The only thing that holds up a balanced arm over a patient is a coil spring, pulled through this part. Distances are from the crank pin above it, down along the part.

- Above, it screws into an eye that hangs on the crank pin. The eye's M12 thread has its mouth at 165 mm, with 26 mm engaged. A 3 mm cross pin locks it at 147 mm.
- It slides through a guide with a 12.1 mm bore. The guide's pivot lies at 211 mm with the arm up, and at 291 mm with the arm down.
- Below that pivot come 29 mm of guide and seat, the spring (518 mm free), 14 mm of seat and washer, and two M12 nuts of 10.8 mm. The nuts must start on a free spring with the arm up.
- A floor plate lies 765 mm below the pivot.
- Pull: 3.6 kN at most. Breaking load at least eight times that.
- 100 a year.

A break here would drop the arm, so I want one plain bar with no neck or relief where a crack could start. It is 12 mm throughout, which also lets it slide in its guide.

The length comes from the first fitting. With the arm up, 211 + 29 + 518 + 14 + 22 = 794 mm must be reached, and the rod begins at 139 mm. That asks for 655 mm. I take 710 mm, so the nuts start easily and the end still stays clear of the floor plate.

The weakest section is the M12 thread with 84 mm²: 3.6 kN gives 43 MPa. Tempered 42CrMo4 breaks at about twenty times that. Bright bar of this steel comes to size, so the lathe only chamfers the ends by 1 mm and cuts the threads. The 3 mm hole for the locking pin is drilled and reamed across only when the rod is screwed in, through eye and rod together: holes made apart could miss each other by 0.4 mm, a quarter of the thread's pitch. It lies 8 mm from the top, where most of the pull has already passed into the thread.

The part in build123d (millimetres):

```python
"""Spring rod. Hangs from z = 0, its top, which lies 139 below the crank pin. At full section throughout: M12 into the eye, and for the two nuts that set the spring. Its 3.6 kN are a twentieth of what breaks it."""

from build123d import *

FORE = (0, 1, 0)
RIGHT = (1, 0, 0)
CUT = Mode.SUBTRACT
ROD_D = 12
ROD_L = 710
ROD_PIN = 3
ROD_PIN_Z = 8


def seat(point, way):
    """A place whose z points along way: where a screw's head bears, or a round piece stands."""
    return Location(Plane(point, x_dir=FORE if abs(way[0]) > 0.5 else RIGHT, z_dir=way))


def pin(places, d, start, end, mode=Mode.ADD):
    """Cylinders along each place's z, from start to end."""
    with Locations(*[p * Pos(0, 0, (start + end) / 2) for p in places]):
        Cylinder(d / 2, abs(end - start), mode=mode)


def outline(plane, corners):
    """A polygon; a corner's third number is its radius."""
    with BuildSketch(plane) as sketch:
        Polygon(*[c[:2] for c in corners], align=None)
        for u, v, radius in (c for c in corners if len(c) > 2 and c[2]):
            fillet(sketch.vertices().sort_by_distance((u, v, 0))[0], radius)
    return sketch.sketch


def turned(profile, mode=Mode.ADD):
    """Revolves (radius, z) about z."""
    revolve(outline(Plane.XZ, profile), Axis.Z, mode=mode)


r = ROD_D / 2
with BuildPart() as part:
    turned([(0, 0), (r - 1, 0), (r, -1), (r, 1 - ROD_L), (r - 1, -ROD_L), (0, -ROD_L)])
    pin([seat((0, 0, -ROD_PIN_Z), FORE)], ROD_PIN, -ROD_D, ROD_D, CUT)

result = part.part
```
